This fitting caps the left wing stub of a 1.4 kg foam drone and locates all that the wing plugs into. Datum: outer face s = 0, leading edge c = 0, c aft, z up from the root plane. The aerofoil is 251 mm long, 33 mm thick at most, and its top is 8 mm up at c 220.

Running inboard from the face:
- a 10 mm socket tube at c 48, z 2, entered by an 8 mm wing strut;
- a 6.35 mm cross-tube at c 186, z 2, entered by a 5 mm strut;
- a turning 10 mm coupling at c 220, z 7.9, up to 13 mm deep, narrowing evenly to 9.8 mm at the face;
- a servo 12 mm high behind it, its M2-tapped lugs 19 mm deep at c 200.25 and 228.75, screwed from outside, 0.4 N m peak;
- a wing catch, 6 x 1.6 mm with a 0.8 mm barb on top and a 1 mm heel under its root, at c 62, z 14 to 15.6, latching 10 mm deep.

The wing lifts 20 N, 220 mm out. Wet grass, dust. 1,500 a year.

Five interfaces have to keep their places on one face, so I make the plate one nylon moulding: a 1.2 mm web with a rim about 1 mm thick that meets the stub's end.

Both frame tubes are bonded in bosses 20 mm deep and stop against the web. The struts pass through holes 0.2 mm larger than themselves, with conical lead-ins. The wing's bending therefore goes into the tubes, and the plate only holds them in place.

The servo's top is at z 13.9, above the aerofoil, so the plate rises in a hump there. Two pillars reach its lugs. Their wells let M2 x 12 screws seat 10 mm deep, which leaves 3 mm in the lugs. At 0.4 N m, over 28.5 mm, each pillar takes 14 N.

The coupling turns in a bush with about 0.17 mm clearance all round, which also keeps coarse grit out. The catch has a tunnel 10 mm deep, and its inner edge is what the barb hooks behind.

The part in build123d (millimetres):

```python
"""Left root plate."""

import math
from bisect import bisect
from build123d import *

DRAFT, CORE_DRAFT = 1, 0.6
WALL = 1.5
BOND = 0.1
BLEND = 800
STUB_SWEEP = 0.18
STUB_GROWTH = 0.004
HUMP_C, HUMP_LENGTH, HUMP_HEIGHT, HUMP_FOOT = 216, 62, 18, 15
SWEEP, DIHEDRAL = 30, 3
ROOT_X, ROOT_Y = 174, 189
ROOT_CHORD, HINGE_C, HINGE_Z = 251, 220, 8
EDGE = 3.6  # trailing edge
FOIL = [(0, 0, 0, 0, 0), (0.02, 5.5, 3.5, 3.8, 2.6), (0.08, 12.5, 6.5, 8, 4.6), (0.18, 19, 9, 11.5, 6), (0.33, 22.5, 10.5, 13.5, 7),
        (0.5, 21, 10, 13.5, 6.7), (0.75, 14.5, 7.5, 11.3, 5), (1, HINGE_Z, 4.5, HINGE_Z, 2.5)]
PLATE_EDGE = [(-16, -25, 0), (4, -19, 15), (15, -8, 25), (178, -8, 40), (196, -11, 4), (200, -15, 4), (232, -15, 15), (244, -9, 10), (ROOT_CHORD, -9, 0)]
PLATE_PROUD, PLATE_DEPTH, PLATE_WALL, WEB = 0.4, 27, 1, 1.2
FILM = (24, 19, 0.19)
MAIN_STRUT, MAIN_C, MAIN_Z, MAIN_SPAN = (8, 6), 48, 2, (-68, 270)
REAR_STRUT, REAR_C, REAR_Z, REAR_SPAN = (5, 3.5), 186, 2, (-26, 394)
SOCKET = (10, 8.1)
REAR_JOINER = (6.35, 5.15)
MAIN_BOSS, REAR_BOSS = 20, 20
CLIP_C = 62
CLIP_Z = 14
TONGUE = (6, 1.6, 14)
BARB = 0.8
TUNNEL = 10
SERVO_OFFSET = 5.5
LUG_S = -19
LUG_PITCH = 28.5
LUG_SEAT = -10
SPLINE_S = -13
COUPLING_D, COUPLING_PLAY = 10, 0.35
SIN, COS = math.sin(math.radians(SWEEP)), math.cos(math.radians(SWEEP))


def slope(degrees):
    return math.tan(math.radians(degrees))


def fair(rows, column):
    """A fair curve through one column of rows that start with a round nose: a natural spline over the root of the first column."""
    u, v = [math.sqrt(r[0]) for r in rows], [r[column] for r in rows]
    bend, carry = [0.0] * len(u), [0.0] * len(u)
    for i in range(1, len(u) - 1):
        share = (u[i] - u[i - 1]) / (u[i + 1] - u[i - 1])
        pivot = share * bend[i - 1] + 2
        turn = (v[i + 1] - v[i]) / (u[i + 1] - u[i]) - (v[i] - v[i - 1]) / (u[i] - u[i - 1])
        bend[i], carry[i] = (share - 1) / pivot, (6 * turn / (u[i + 1] - u[i - 1]) - share * carry[i - 1]) / pivot
    for i in range(len(u) - 2, -1, -1):
        bend[i] = bend[i] * bend[i + 1] + carry[i]

    def at(x):
        t = math.sqrt(max(x, 0))
        i = min(bisect(u, t), len(u) - 1)
        step = u[i] - u[i - 1]
        a = (u[i] - t) / step
        return a * v[i - 1] + (1 - a) * v[i] + ((a**3 - a) * bend[i - 1] + ((1 - a) ** 3 - 1 + a) * bend[i]) * step**2 / 6
    return at


def ramp(rows, x):
    i = min(max(bisect([r[0] for r in rows], x), 1), len(rows) - 1)
    (a, p), (b, q) = rows[i - 1], rows[i]
    return p + (q - p) * (x - a) / (b - a)


def rounded(corners, z, grow=0.0, radius=0.0):
    """An outline at height z through corners (x, y) or (x, y, radius), moved outward by grow."""
    at = [Vector(c[0], c[1], z) for c in corners]
    turn = math.copysign(1, sum(a.cross(b).Z for a, b in zip(at, at[1:] + at[:1])))
    ends = []
    for k, corner in enumerate(corners):
        a, b = (at[k] - at[k - 1]).normalized(), (at[(k + 1) % len(at)] - at[k]).normalized()
        angle = math.atan2(a.cross(b).Z, a.dot(b))
        point = at[k] + (a + b).normalized().cross(Vector(0, 0, turn)) * grow / math.cos(angle / 2)
        r = corner[2] if len(corner) > 2 else radius
        r = r and max(r + grow * math.copysign(1, angle * turn), 0.2)
        run = r * math.tan(abs(angle) / 2)
        ends.append((point - a * run, a, point + b * run))
    edges = []
    for (start, way, end), (onward, _, _) in zip(ends, ends[1:] + ends[:1]):
        edges += ([Edge.make_tangent_arc(start, way, end)] if start != end else []) + [Edge.make_line(end, onward)]
    return Wire(edges)


def prism(corners, z, reach, draft=DRAFT, radius=0.0, grow=0.0):
    """From the outline at z to the height reach (or to two heights), narrowing by draft degrees; a negative draft widens."""
    levels = sorted({z, *(reach if isinstance(reach, tuple) else (reach,))})
    return Solid.make_loft([rounded(corners, h, grow - abs(h - z) * slope(draft), radius) for h in levels], ruled=True)


def rod(a, b, d, draft=0.0):
    """A round of diameter d at a that runs to b, narrowing by draft degrees."""
    plane, length = Plane(Vector(a), z_dir=Vector(b) - Vector(a)), (Vector(b) - Vector(a)).length
    return Solid.make_cone(d / 2, d / 2 - length * slope(draft), length, plane) if draft else Solid.make_cylinder(d / 2, length, plane)


def curve(points):
    return Edge.make_spline(points, parameters=list(range(len(points))))


def plan(c, s, *rest):
    """A place in the right wing's frame, seen from above in the aircraft's."""
    return (ROOT_X + c * COS + s * SIN, ROOT_Y - c * SIN + s * COS, *rest)


def wing_frame(side):
    tilt = math.radians(DIHEDRAL)
    return Location(Plane((ROOT_X, side * ROOT_Y, 0), (COS, -side * SIN, 0), (-SIN * math.sin(tilt), -side * COS * math.sin(tilt), math.cos(tilt))))


AXIS_Z = HINGE_Z - FILM[2] / 2
TUNNEL_Z = CLIP_Z + (TONGUE[1] - BARB - 0.1) / 2
LUG_C = [HINGE_C - SERVO_OFFSET + k * LUG_PITCH / 2 for k in (-1, 1)]
root_top, root_bottom, tip_top, tip_bottom = (fair(FOIL, k) for k in range(1, 5))
CHORD_SHARES = [(k / 6) ** 2 * 0.09 if k < 6 else 0.09 + (k - 6) * 0.91 / 28 for k in range(1, 35)]


def blend(a, b, width=BLEND):
    return max(a, b) + max(width - abs(a - b), 0) ** 3 / (6 * width**2)


def stub_square(c, s, side, grow, hump=HUMP_HEIGHT):
    nose, foil = STUB_SWEEP * s - grow, root_top if side > 0 else root_bottom
    if c < nose:
        return (c - nose) * 8
    high = foil((c - nose) / (HINGE_C - nose)) if c < HINGE_C else max(ramp([(HINGE_C, foil(1)), (ROOT_CHORD, EDGE / 2)], c), EDGE / 2)
    high = high * (1 - STUB_GROWTH * min(s, 10) * (0.5 if side > 0 else 1)) + grow * min(1, math.sqrt((c - nose) / 6))
    return blend(high**2, hump**2 * (1 - abs(2 * (c - HUMP_C) / HUMP_LENGTH) ** 3), 150) if side > 0 else high**2


STRUTS = [(MAIN_C, MAIN_Z, MAIN_STRUT[0], MAIN_SPAN[1]), (REAR_C, REAR_Z, REAR_STRUT[0], REAR_SPAN[1])]


def plate_section(s, grow, hump, end=ROOT_CHORD, start=0.0):
    nose = STUB_SWEEP * s - PLATE_PROUD + start
    chords = [nose + (end - s * 0.02 - nose) * f for f in CHORD_SHARES]
    tilt = -s * slope(DIHEDRAL)

    def height(c, side):
        high = math.sqrt(stub_square(c, s, side, PLATE_PROUD, hump)) + grow
        if side < 0:
            high = max(high - tilt, math.sqrt(stub_square(c - STUB_SWEEP * s * max(1 - c / HINGE_C, 0), 0, side, PLATE_PROUD)) + grow - s * slope(DRAFT))
        return side * (high + tilt * (side > 0)) * min(1, math.sqrt((c - nose) / 1.5))
    points = [*(Vector(c, s, height(c, 1)) for c in chords[::-1]), Vector(nose, s, 0), *(Vector(c, s, height(c, -1)) for c in chords)]
    return Wire([curve(points), Edge.make_line(points[-1], points[0])])


def plate_room():
    return Solid.make_loft([plate_section(s, -PLATE_WALL, hump, ROOT_CHORD - 2, 2.5) for s, hump in ((-WEB, HUMP_FOOT + 0.3), (-PLATE_DEPTH - 1, HUMP_HEIGHT + 2))], ruled=True)


def plate_side():
    """All that lies outboard of the root plate's inner edge, in the wing's frame."""
    edge = [(-60, PLATE_EDGE[0][1], 0), *PLATE_EDGE, (ROOT_CHORD + 50, PLATE_EDGE[-1][1] + 1, 0), (ROOT_CHORD + 50, 60, 0), (-60, 60, 0)]
    return wing_frame(1).inverse() * prism([plan(*p) for p in edge], -60, 60, 0)


PLATE_SOCKETS = [(MAIN_C, MAIN_Z, SOCKET[0], MAIN_BOSS), (REAR_C, REAR_Z, REAR_JOINER[0], REAR_BOSS)]


def make_right_root_plate():
    inboard = -WEB + 0.5
    with BuildPart() as plate:
        add(Solid.make_loft([plate_section(0, 0, HUMP_FOOT), plate_section(-PLATE_DEPTH, 0, HUMP_HEIGHT + 2)], ruled=True))
        add(plate_side(), mode=Mode.INTERSECT)
        add(plate_room(), mode=Mode.SUBTRACT)
        # sockets for the frame, bush of the coupling, pillars of the servo with wells for its screws, and tunnel of the clip
        add([*(rod((c, -depth, z), (c, inboard, z), d + 2 * WALL, -DRAFT) for c, z, d, depth in PLATE_SOCKETS),
             rod((HINGE_C, -8, AXIS_Z), (HINGE_C, inboard, AXIS_Z), COUPLING_D + 2 * WALL, -0.5),
             *(rod((c, s, AXIS_Z), (c, inboard, AXIS_Z), d, -DRAFT) for c in LUG_C for s, d in ((LUG_S, 4.6), (LUG_SEAT - WALL, 6.6)))])
        with BuildSketch(Plane.XZ.offset(-inboard)):
            with Locations((CLIP_C, TUNNEL_Z)):
                RectangleRounded(TONGUE[0] + 3.2, TONGUE[1] + BARB + 3.2, 1)
        extrude(amount=TUNNEL + inboard, taper=0.5)
        with BuildSketch(Plane.XZ.offset(TUNNEL)):
            with Locations((CLIP_C, TUNNEL_Z)):
                Rectangle(TONGUE[0] + 0.3, TONGUE[1] + BARB + 0.3)
        extrude(amount=-TUNNEL - 1, taper=-0.5, mode=Mode.SUBTRACT)
        add([*(rod((c, -WEB, z), (c, -depth - 1, z), d + BOND, -0.5) for c, z, d, depth in PLATE_SOCKETS),
             *(rod((c, -WEB - 1, z), (c, 1, z), d + 0.2) for c, z, d, _ in STRUTS),
             rod((HINGE_C, SPLINE_S - 1, AXIS_Z), (HINGE_C, 1, AXIS_Z), COUPLING_D + COUPLING_PLAY, 0.5),
             *(rod((c, s, AXIS_Z), (c, 1, AXIS_Z), d, -CORE_DRAFT) for c in LUG_C for s, d in ((LUG_S - 1, 2.2), (LUG_SEAT, 4.3)))], mode=Mode.SUBTRACT)
        for c, z, d in ((MAIN_C, MAIN_Z, MAIN_STRUT[0]), (REAR_C, REAR_Z, REAR_STRUT[0]), (HINGE_C, AXIS_Z, COUPLING_D)):
            add(rod((c, -0.7, z), (c, 0.5, z), d, -40), mode=Mode.SUBTRACT)  # lead-ins
    return plate.part


make = make_right_root_plate

with BuildPart() as piece:
    add(make())
    mirror(about=Plane.XZ, mode=Mode.REPLACE)

result = piece.part
```
